When a wall key cabinet is locked, a cam on its door turns up behind a fixed strike on the body's side wall. You are designing the strike.

Datum: the wall's inner face, and the plane where door and body meet.

- The body's rim leans in from the wall, by up to 2.0 mm at its end, which is 4 mm past the plane into the door.
- The cam's tip is 13 mm wide and ends 4.1 mm from the wall. Its pulling face lies 1.0 mm to the door side of the plane. Leave 0.4 mm of play.
- The strike is mounted leaning by 5 degrees, its lower end toward the door, to draw the door in.
- The door's edge leaves an opening from 17 mm above centre to 28 mm below.

A 100 N pull on the door lands here. Indoors, 100,000 a year.

The strike has to reach over the rim and then stand across the cam's path. I bend it from one strip of 1.21 mm DC01 in a progressive die, spot weld its foot to the wall and powder coat it.

The foot runs back 16 mm from the plane. A joggle lifts the strip 1.9 mm off the wall, which clears the leaning rim until the leg bends away from it. The leg then turns inward and ends 11.5 mm from the wall, so it overlaps the cam by 7.4 mm.

The leg's back face lies 2.0 mm to the door side of the plane. The 5 degree lean takes 0.6 mm of that at the cam's edge, which leaves the 0.4 mm of play. A width of 25 mm gives the 13 mm cam a ramp to climb, and still passes the door's opening.

If 100 N acts at the leg's tip, the foot's bend sees 100 x 10.9 / 6.1 = 180 MPa. That is close to yield for soft sheet, so the pull must be tested. Free corners have 3 mm radii.

The part in CadQuery (millimetres):

```python
"""Strike."""

import math

import cadquery as cq

BEND_R = 0.8
STRIKE_T, STRIKE_W, STRIKE_R, STRIKE_FACE = 1.21, 25, 3, 3.2
STRIKE_LINE = [(-16, STRIKE_T / 2), (-5.8, STRIKE_T / 2), (-2.8, 2.5), *[(STRIKE_FACE - STRIKE_T / 2, z) for z in (2.5, 11.5)]]  # leg

# Half the sheet's thickness, mitred at each point of the middle line
half = STRIKE_T / 2
slope = math.atan2(2.5 - half, 5.8 - 2.8)
miter = half * math.tan(slope / 2)
offsets = [(0, half), (-miter, half), (-miter, half), (-half, half), (-half, 0)]
upper = [(y + dy, z + dz) for (y, z), (dy, dz) in zip(STRIKE_LINE, offsets)]
lower = [(y - dy, z - dz) for (y, z), (dy, dz) in zip(STRIKE_LINE, offsets)]

strike = cq.Workplane("YZ").polyline(upper + lower[::-1]).close().extrude(STRIKE_W / 2, both=True)

# Bends: inside radius, then outside radius
for radius, corners in (
    (BEND_R, (upper[1], lower[2], upper[3])),
    (BEND_R + STRIKE_T, (lower[1], upper[2], lower[3])),
):
    for y, z in corners:
        strike = strike.edges(cq.selectors.NearestToPointSelector((0, y, z))).fillet(radius)

# Rounded corners at both ends of the sheet
strike = strike.edges("|Y and >Z").fillet(STRIKE_R)
strike = strike.edges("|Z and <Y").fillet(STRIKE_R)

result = strike
```
